The sheet steel hood of a parts feeder has a lid on its roof and a hatch in its side. Each door closes flush with the 2 mm sheet round it, with a 2 mm seam. This part is the stop that the door's free edge closes against.

Measured from the edge of the opening:
- The stop lies against the inner face of the sheet and reaches under the door.
- On the sheet's side, foam lining begins 28 mm away.
- The free edge is 530 mm long at the lid's opening and 310 mm at the hatch's. One part should serve both.
- A door pushed shut presses with up to 100 N.
- Its edge must not sag or rattle while the feeder shakes at 50 Hz.

80 a year are needed.

A flat strip would do for the stop alone, and at 2 mm thick and 32 mm wide it is far too stiff to drum at 50 Hz. But it would do little for the hood's thin sheet at the opening, which can drum. So the part is an angle, 32 x 32 mm, folded once from 2 mm DC01, the same kind of sheet as the hood it is welded to.

The flat flange is centred on the edge of the opening. Sixteen millimetres lie under the hood's sheet for the weld and stay 12 mm clear of the foam. The other sixteen bridge the seam and reach 14 mm under the door. The second flange turns inward at the door's side and stiffens that edge.

With a length of 280 mm it fits the shorter opening with 15 mm free at each end. A push on the door draws the flange away from the sheet, so only the weld holds it. Even with the weld along the outer edge, 32 mm away, a push of 100 N at the far edge bends the flange to only about 17 MPa.

CAD program (build123d, mm):

```python
"""Ledge. The origin lies on the edge of the opening, at the sheet's inner face; z points into the hood, and -y towards the door."""

from build123d import *

UP = Vector(0, 0, 1)
RIGHT = Vector(1, 0, 0)
SHEET = 2
LEDGE_L, LEDGE_W = 280, 32


def outline(points):
    """A sketch through points (x, y) or (x, y, corner radius)."""
    with BuildSketch() as sketch:
        with BuildLine():
            Polyline(*[p[:2] for p in points], close=True)
        make_face()
        for x, y, radius in (p for p in points if len(p) > 2):
            fillet(sketch.vertices().sort_by_distance((x, y))[0], radius)
    return sketch.sketch


def folded(points, t, radius=None):
    """The section of a bent sheet. One face follows points, the metal lies to their left, and the inside radius is t if none is given."""
    points, r = [Vector(*p) for p in points], radius or t
    ways = [(b - a).normalized() for a, b in zip(points, points[1:])]
    near, far = [], []
    for p, before, after in zip(points, [ways[0], *ways], [*ways, ways[-1]]):
        turn, middle = before.cross(after).Z, UP.cross(before + after) / (1 + before.dot(after))
        radii = ((), ()) if abs(turn) < 1e-6 else ((r + t,), (r,)) if turn > 0 else ((r,), (r + t,))
        near.append((p.X, p.Y, *radii[0]))
        far.append(((p + middle * t).X, (p + middle * t).Y, *radii[1]))
    return outline(near + far[::-1])


def along_x(sketch, start, length, mode=Mode.ADD):
    extrude(Plane.YZ.offset(start) * sketch, amount=length, dir=RIGHT, mode=mode)


with BuildPart() as p:
    along_x(folded([(-LEDGE_W / 2, LEDGE_W), (-LEDGE_W / 2, 0), (LEDGE_W / 2, 0)], SHEET), -LEDGE_L / 2, LEDGE_L)

result = p.part
```
